This is the cutting jaw of one-handed shears for live stems up to 18 mm. It slides past a hooked jaw at Z = 0 and lies against its handle's wall at Z = 3.4. Coordinates are in mm from the pivot, X to the tip, Y up.

Requirements:
- Sit on a 7.95 bolt shank.
- Pass the hook's edge fully when shut. That edge is an arc of radius 47 about (31, 30.4), from -100° to -47°.
- Press on the edge of the hook while cutting.
- Bear on the handle at (-51.6, -15.0), on a face falling 11° toward the pivot, with 690 N. A 4.6 rivet at (-29, -11.7) holds it.
- Seat a spring, 14 outside and 11.8 inside, at (-26, -5.5), its axis leaning 4.5° forward, and help to keep it captive.
- End the closing stroke on a 5.4 pin that then stands at (-26.9, 12.6), with 1,185 N.
- Take 1,320 N from a stem at X 25.
- Stay sharp in sap and grit; 100,000 a year.

A lasting edge calls for hard steel, so the blade is O1 at 57 HRC. It is blanked from 3.5 mm strip, hardened, and then ground to 3.4 mm, so that heat can't spoil the edge or the 8 mm bore.

- **Edge:** a convex arc of 55 mm radius, which overlaps the hook's edge by at least 1.7 mm when shut. A wide 13.3° face thins the blade for easy entry, and a 23° bevel at the edge keeps it from chipping.
- **Inner face:** ground 0.1 mm hollow, so that clamping the hub springs the tip against the hook.
- **Heel:** a 4 mm radius relief leads the tang's pull past the thin start of the edge.
- **Tang:** a flat pad at its end, about 6 mm long, spreads the 690 N on the handle.
- **Tongue:** 7.6 mm wide and 15.3 mm long, it runs up through the spring. It keeps the coil in place and meets the pin at the end of the stroke, where 1,185 N lands 2.4 mm behind the tongue's middle. Pressure and bending together come to 131 MPa at its back edge, which is little for this steel.

The model, in CadQuery:

```python
"""Blade."""

from math import cos, dist, radians, sin
import cadquery as cq

JAW = 3.4
HUB_R = 12
BORE = 8
SQUEEZE = 1.5
BLADE_SET, SET_FROM, SET_TO = 0.2, 28, 64
HOLLOW = BLADE_SET * (HUB_R + SET_FROM) / (HUB_R + SET_TO)
SPRING_FOOT, SPRING_LEAN = (-26, -5.5), 4.5
SEAT_BACK, SEAT_FRONT, TANG_R = 9, 7.5, 1.2
TONGUE_W = 7.6  # the blade's tongue runs through the spring and lands on the upper rivet's shoulder as the closing stop
TANG_END, PAD_LENGTH = -52, 7  # the end of the tang bears on the handle's web
SPRING_PLACE = cq.Location((*SPRING_FOOT, 0), (0, 0, 1), -SPRING_LEAN)
LOWER_RIVET, UPPER_RIVET = (-29, -11.7), (-26.6, 13.3)
RIVET_D = 4.6  # the shank swells and fills its holes as it is set
SHOULDER_D = 5.4
UPPER_RIVET_PLACE = cq.Location((0, 0, 0), (0, 0, 1), SQUEEZE) * cq.Location((*UPPER_RIVET, 0))
TONGUE_H = (SPRING_PLACE.inverse * UPPER_RIVET_PLACE).toTuple()[0][1] - SHOULDER_D / 2
EDGE_CENTRE, EDGE_R, EDGE_ARC = (25, 33.3), 55, (-120, -44.3)
BLADE_BEVELS = [(0.25, 13.3), (0, 23)]  # height at the edge and angle
RUN_OUT = 5  # degrees by which a bevel runs on past the tip
SPINE = [(61, -3.2), (57, -3), (50, -3.3), (41.5, -2.7), (33, -1.4), (24, 1.3), (15.5, 5), (6.5, 10)]
BLADE_HUB = [(0, HUB_R), (-8.4, 8.4), (-11.8, 0), (-14, -4.5)]
BLADE_TANG_TOP, BLADE_TANG = (-55, -10), [(-31, -17.8), (-10, -15.3)]
CHOIL_R = 4  # a round relief behind the edge leads the tang's pull past its thin heel
SHEET = 2
PAINT = 0.06
LOWER_BACK = [(-123, -30), (-121, -29.5), (-118.5, -28.1), (-115, -26.3), (-108, -23.5), (-99.5, -20.6), (-88, -17.7), (-76.5, -16),
              (-66.5, -15.6), (-56.5, -16.3), (-45, -18.6), (-36, -21), (-31, -21.7), (-26, -21.3), (-20, -20.5), (-12, -19.5), (14, -16)]


def polar(radius, angle, centre=(0, 0)):
    return centre[0] + radius * cos(radians(angle)), centre[1] + radius * sin(radians(angle))


def by_spring(across, along):
    """A point measured from the middle of the spring's lower seat."""
    return (SPRING_PLACE * cq.Location((across, along, 0))).toTuple()[0][:2]


def crossing(curve, x):
    """Where a curve that runs toward +x passes x, and the curve's direction there."""
    low, high = 0.0, 1.0
    for _ in range(40):
        middle = (low + high) / 2
        if curve.positionAt(middle).x < x:
            low = middle
        else:
            high = middle
    return curve.positionAt(low), curve.tangentAt(low)


def web_pad(back, x):
    """The rear and front end of a pad that lies on the paint inside a handle's web at x."""
    spot, way = crossing(cq.Edge.makeSpline([cq.Vector(*point) for point in back]), x)
    middle = spot + cq.Vector(-way.y, way.x, 0) * (SHEET + PAINT)
    return [(middle + way * (end * PAD_LENGTH / 2)).toTuple()[:2] for end in (-1, 1)]


def bevel(centre, radius, arc, z, angle):
    """What is ground off along an arc. It rises from z at the angle, toward the centre."""
    run, rise = polar(15, angle)
    outside = radius + run / 10
    plane = cq.Plane(origin=(*centre, 0), xDir=(*polar(1, arc[0]), 0), normal=(*polar(1, arc[0] - 90), 0))
    return (
        cq.Workplane(plane)
        .polyline([(outside, z - rise / 10), (radius - run, z + rise), (outside, z + rise)])
        .close()
        .revolve(arc[1] - arc[0] + RUN_OUT, (0, 0, 0), (0, 1, 0))
    )


def blade_outline():
    half, pad = TONGUE_W / 2, web_pad(LOWER_BACK, TANG_END)
    seat = [by_spring(*corner) for corner in ((SEAT_FRONT, 0), (half, 0), (half, TONGUE_H), (-half, TONGUE_H), (-half, 0), (-SEAT_BACK, 0))]
    corners = [*seat[1:], BLADE_TANG_TOP, *pad, *BLADE_TANG]
    heel, belly, tip = [polar(EDGE_R, angle, EDGE_CENTRE) for angle in (EDGE_ARC[0], sum(EDGE_ARC) / 2, EDGE_ARC[1])]
    outline = (
        cq.Workplane("XY")
        .moveTo(*heel)
        .threePointArc(belly, tip)
        .spline([*SPINE, *BLADE_HUB, seat[0]], includeCurrent=True)
        .polyline(corners, includeCurrent=True)
        .radiusArc(heel, CHOIL_R)
        .close()
    )
    return (
        cq.Sketch()
        .face(outline.val())
        .vertices()
        .filter(lambda v: any(dist(v.toTuple()[:2], corner) < 1e-3 for corner in corners))
        .fillet(TANG_R)
        .reset()
    )


blade = cq.Workplane("XY").placeSketch(blade_outline()).extrude(JAW)
for z, angle in BLADE_BEVELS:
    blade = blade.cut(bevel(EDGE_CENTRE, EDGE_R, EDGE_ARC, z, angle))
hollow = (
    cq.Workplane("XZ")
    .polyline([(-HUB_R, 0), (SET_FROM, -HOLLOW), (SET_TO, 0), (SET_FROM, HOLLOW)])
    .close()
    .extrude(EDGE_R, both=True)
)
holes = cq.Workplane("XY").circle(BORE / 2).moveTo(*LOWER_RIVET).circle(RIVET_D / 2).extrude(JAW)

result = blade.cut(hollow).cut(holes)
```
